A servo motor drives the first gear stage of a robot's forearm through this part. Datum is the motor's mounting face. The motor shaft ends 20 mm out, with a plain 22 mm bore 38 mm deep. The mating wheel has 105 teeth of module 2 with a profile shift of −0.3. It is 22 mm wide, lies 116 to 138 mm out, and is 118 mm away on fixed centres. A needle bearing for a 20 mm journal is available at 143 to 159 mm. The torque is 32 N m rated and 64 at peak, at up to 1,240 rpm, in oil. The mesh may have 0.15 mm of backlash, of which the wheel gives 0.08. Our shop can harden teeth but not grind their flanks. Make 1,200 a year.

On 118 mm centres with module 2, the pinion gets 13 teeth. So few would be undercut, and a shift of +0.3 prevents it and matches the wheel. The peak tooth load is 64/0.013 = 4.9 kN.

Hanging from the motor shaft alone, the teeth would bend the 22 mm shank with over 500 MPa. So the shaft runs on to a 20 mm journal in the needle bearing, which takes most of the load.

I turn and hob it from 16MnCr5 and case harden it. The flanks stay as hardened, and each tooth is 0.07 mm thinner so that warp doesn't bind the mesh. The shank and journal are ground. The teeth are 26 mm wide and overlap the wheel by 2 mm on each side. Behind them a 21.5 mm neck, just under the root diameter, lets the hob run out. The 22.04 mm shank is shrunk into the motor shaft, so no key is needed.

The part in build123d (millimetres):

```python
"""Axis 4 pinion. The motor's mounting face is at z = 0, and its shaft points toward -Z.

MOTOR_4_X and TIP_BEARING_X are places along the forearm, where that face lies at -100.
"""

import math
from collections import namedtuple
from build123d import *

X, Y, Z = Vector(1, 0, 0), Vector(0, 1, 0), Vector(0, 0, 1)
CUT = Mode.SUBTRACT
Holes = namedtuple("Holes", "name spots out d deep thread pitch tip", defaults=(0, 0, 0.36))  # spots: the mouths; thread: tapped length; tip: of the drill, in radii
Flat = namedtuple("Flat", "name corner far out deep r", defaults=(0,))  # a milled rectangle between two corners; r: of its corners, if it is walled in
Groove = namedtuple("Groove", "name spots out d deep wall")  # for a circlip, in a bore or journal of diameter wall; spots: its lower flank
Gear = namedtuple("Gear", "module teeth shift thin", defaults=(0, 0.1))  # thin: what each tooth gives up for backlash
Bearing = namedtuple("Bearing", "bore outer width")
PITCH = {3: 0.5, 4: 0.7, 5: 0.8, 6: 1, 8: 1.25, 10: 1.5, 12: 1.75, 16: 2, 20: 2.5}


def point(axis, u, v, level):
    """The point (u, v) of a plane square to an axis: (y, z) for "x", (x, z) for "y", (x, y) for "z"."""
    return Vector({"x": (level, u, v), "y": (u, level, v), "z": (u, v, level)}[axis])


def polar(r, angle, centre=(0, 0)):
    return centre[0] + r * math.cos(math.radians(angle)), centre[1] + r * math.sin(math.radians(angle))


def around(count, first=0):
    return [first + 360 * k / count for k in range(count)]


def oblong(u0, u1, v0, v1, r=0):
    return [(u0, v0, r), (u1, v0, r), (u1, v1, r), (u0, v1, r)]


LEAD_IN = 0.8
PINION_4 = Gear(2, 13, 0.3, 0.07)
SHANK_D, SHANK_L, SHAFT_OUT = 22, 38, 20  # a pinion's shank in a main motor's shaft
PRESS = 0.04
MOTOR_4_X = -100
TIP_BEARING, TIP_BEARING_X = Bearing(20, 28, 16), -259  # carries the far end of the axis 4 pinion


def corners(outline):
    """Each corner (u, v, radius) of an outline as the start, middle and end of its arc; a negative radius is a chamfer."""
    out = []
    for before, (u, v, *r), after in zip(outline[-1:] + outline[:-1], outline, outline[1:] + outline[:1]):
        here = Vector(u, v)
        if not r or not r[0]:
            out.append([here])
            continue
        a, b = (Vector(*before[:2]) - here).normalized(), (Vector(*after[:2]) - here).normalized()
        if r[0] < 0:
            out.append([here - a * r[0], here - b * r[0]])
            continue
        half = math.radians(a.get_angle(b)) / 2
        out.append([here + a * (r[0] / math.tan(half)), here + (a + b).normalized() * (r[0] / math.sin(half) - r[0]), here + b * (r[0] / math.tan(half))])
    return out


def rim(outline, lay):
    edges, arcs = [], [[lay(p.X, p.Y) for p in c] for c in corners(outline)]
    for arc, following in zip(arcs, arcs[1:] + arcs[:1]):
        if len(arc) == 3:
            edges.append(Edge.make_three_point_arc(*arc))
        elif len(arc) == 2:
            edges.append(Edge.make_line(*arc))
        if (following[0] - arc[-1]).length > 1e-6:
            edges.append(Edge.make_line(arc[-1], following[0]))
    return Wire(edges)


def sketch(outline, axis, level):
    """A closed outline of lines and tangent arcs, on the plane square to an axis."""
    return Face(rim(outline, lambda u, v: point(axis, u, v, level)))


def turned(profile, axis="z", centre=(0, 0)):
    """A half section (radius, level, corner radius) revolved about an axis through centre."""
    with BuildPart() as part:
        revolve(Face(rim(profile, lambda r, h: point(axis, centre[0] + r, centre[1], h))), Axis(point(axis, *centre, 0), point(axis, 0, 0, 1)))
    return part.part


def drum(d, start, end, axis="z", centre=(0, 0), bore=0, edge=0):
    return turned([(bore / 2, start), (d / 2, start), (d / 2, end, edge), (bore / 2, end)], axis, centre)


def facing(at, out, along=None, turn=0):
    """The place of a part whose own Z points out; its X lies along X where it can."""
    return Plane(at, along or (Y if abs(Vector(out).X) > 0.99 else X - out * out.X), out).location * Rot(0, 0, turn)


def tap_drill(holes):
    return round(holes.d - (holes.pitch or PITCH[holes.d]), 1)


def cutter(cut):
    """The room that a hole, seat, groove or flat takes out."""
    if isinstance(cut, Flat):
        ends = list(zip(cut.corner, Vector(cut.far) + cut.out * cut.deep))
        box = Solid.make_box(*(abs(b - a) for a, b in ends), Plane([min(e) for e in ends]))
        return [box.fillet(cut.r, box.edges().filter_by(Axis((0, 0, 0), cut.out))) if cut.r else box]
    r = cut.d / 2
    if isinstance(cut, Holes) and cut.thread:
        core = tap_drill(cut) / 2
        steps = [(r, -cut.thread), (core, -cut.thread), (core, -cut.deep), (0, -cut.deep - cut.tip * core)] if cut.thread < cut.deep else [(r, -cut.deep), (0, -cut.deep)]
        profile = [(0, 2), (r, 2), *steps]
    elif isinstance(cut, Holes):
        profile = [(0, 2), (r, 2), (r, -cut.deep), (0, -cut.deep - cut.tip * r)]
    elif isinstance(cut, Groove):
        profile = oblong(r, cut.wall / 2 + math.copysign(1, cut.wall - cut.d), 0, cut.deep)
    elif cut.boss:
        b = cut.boss / 2
        profile = [(b, 0), (r, 0), (r, cut.deep), (b - LEAD_IN, cut.deep), (b, cut.deep - LEAD_IN)]
    else:
        profile = [(0, 0), (r, 0), *([(r, cut.deep - LEAD_IN), (r + LEAD_IN, cut.deep)] if cut.fit and cut.lead else [(r, cut.deep)]), (0, cut.deep)]
    tool = turned(profile).solid()
    return [facing(at, cut.out) * tool for at in cut.spots]


def machine(cuts):
    for cut in cuts:
        if not isinstance(cut, Holes):
            add(cutter(cut), mode=CUT)
    if holes := [tool for cut in cuts if isinstance(cut, Holes) for tool in cutter(cut)]:
        add(holes, mode=CUT)


def tip_r(gear):
    return gear.module * (gear.teeth / 2 + 1 + gear.shift)


def flank(gear):
    """(radius, half angle of the tooth) up a 20 degree involute flank: first along the root fillet that the hob leaves, then along the involute."""
    m, alpha = gear.module, math.radians(20)
    r, nose = m * gear.teeth / 2, 0.25 * m
    sunk = m * (1.25 - gear.shift) - nose
    aside = m * (math.pi / 4 + 1.25 * math.tan(alpha)) + nose * math.tan(math.pi / 4 - alpha / 2) - gear.thin / 2
    root = []
    for slope in map(math.radians, (90, 55, 33, 20)):
        u, v = sunk / math.tan(slope) + nose * math.cos(slope), r - sunk - nose * math.sin(slope)
        root.append((math.hypot(u, v), math.degrees((aside + sunk / math.tan(slope)) / r - math.atan2(u, v))))
    involute = lambda a: math.tan(a) - a
    thick = m * (math.pi / 2 + 2 * gear.shift * math.tan(alpha)) - gear.thin
    radii = [root[-1][0] + (tip_r(gear) - root[-1][0]) * f for f in (0.15, 0.4, 0.7, 1)]
    return root + [(q, math.degrees(thick / (2 * r) + involute(alpha) - involute(math.acos(r * math.cos(alpha) / q)))) for q in radii]


def teeth(gear, level):
    """The outline of a spur gear, with a tooth on X."""
    side, edges, step = flank(gear), [], 360 / gear.teeth
    at = lambda r, a: Vector(*polar(r, a), level)
    (root, foot), (tip, land) = side[0], side[-1]
    for a in around(gear.teeth):
        edges += [Edge.make_spline([at(r, a - h) for r, h in side]), Edge.make_three_point_arc(at(tip, a - land), at(tip, a), at(tip, a + land)),
                  Edge.make_spline([at(r, a + h) for r, h in side[::-1]]), Edge.make_three_point_arc(at(root, a + foot), at(root, a + step / 2), at(root, a + step - foot))]
    return Wire(edges)


def stepped(start, *steps, bore=0, chamfer=0.8):
    """A shaft's half section from (diameter, level at which it ends)."""
    out, level = [], start
    for k, (d, end) in enumerate(steps):
        before, after = steps[k - 1][0] if k else 0, steps[k + 1][0] if k + 1 < len(steps) else 0
        out += [(d / 2, level, -chamfer * (d - before > 4)), (d / 2, end, -chamfer * (d - after > 4))]
        level = end
    return [(bore / 2, start, -chamfer * bool(bore)), *out, (bore / 2, level, -chamfer * bool(bore))]


Toothed = namedtuple("Toothed", "profile gear start end key", defaults=(None,))
SHANK = (SHANK_D + PRESS, SHANK_L - SHAFT_OUT - 2)
PINION_4_X = (-240 - MOTOR_4_X, -214 - MOTOR_4_X)
NECK_4 = (21.5, PINION_4_X[1] + 29)  # lets the hob run out
AXIS_4_PINION = Toothed([(r, h, c * (h != NECK_4[1])) for r, h, c in stepped(TIP_BEARING_X - 2 - MOTOR_4_X, (TIP_BEARING.bore, PINION_4_X[0]), (2 * tip_r(PINION_4), PINION_4_X[1]), NECK_4, (28, -SHAFT_OUT), SHANK)],
                        PINION_4, *PINION_4_X)


def key_floor(key):
    return (key.shaft - key.height - 1) / 2


def make_key(key):
    with BuildPart() as part:
        extrude(sketch(oblong(-key.width / 2, key.width / 2, key.at - key.length / 2, key.at + key.length / 2, key.width / 2), "x", key_floor(key)), key.height, X)
    return part.part


def keyway_top(key):
    return key.shaft / 2 + key.height / 2 - 0.2


def shaft(profile, cuts=(), keys=(), clip=None):
    with BuildPart() as part:
        add(turned(profile))
        if clip:
            add(drum(clip.outer, clip.start, clip.end, bore=clip.groove), mode=CUT)
        machine(cuts)
        for key in keys:
            add(make_key(key), mode=CUT)
    return part.part


piece = AXIS_4_PINION
cuts = ()
keys = ()

rim_r = flank(piece.gear)[0][0] - 1
with BuildPart() as part:
    add(shaft([(rim_r, h) if r == tip_r(piece.gear) else (r, h, *c) for r, h, *c in piece.profile], cuts, keys))
    if piece.key:
        extrude(sketch(oblong(0, keyway_top(piece.key), -piece.key.width / 2, piece.key.width / 2), "z", piece.start), 60, both=True, mode=CUT)
    extrude(Face(teeth(piece.gear, piece.start), [Wire.make_circle(rim_r - 0.5, Plane.XY.offset(piece.start))]), piece.end - piece.start, Z)

result = part.part
```
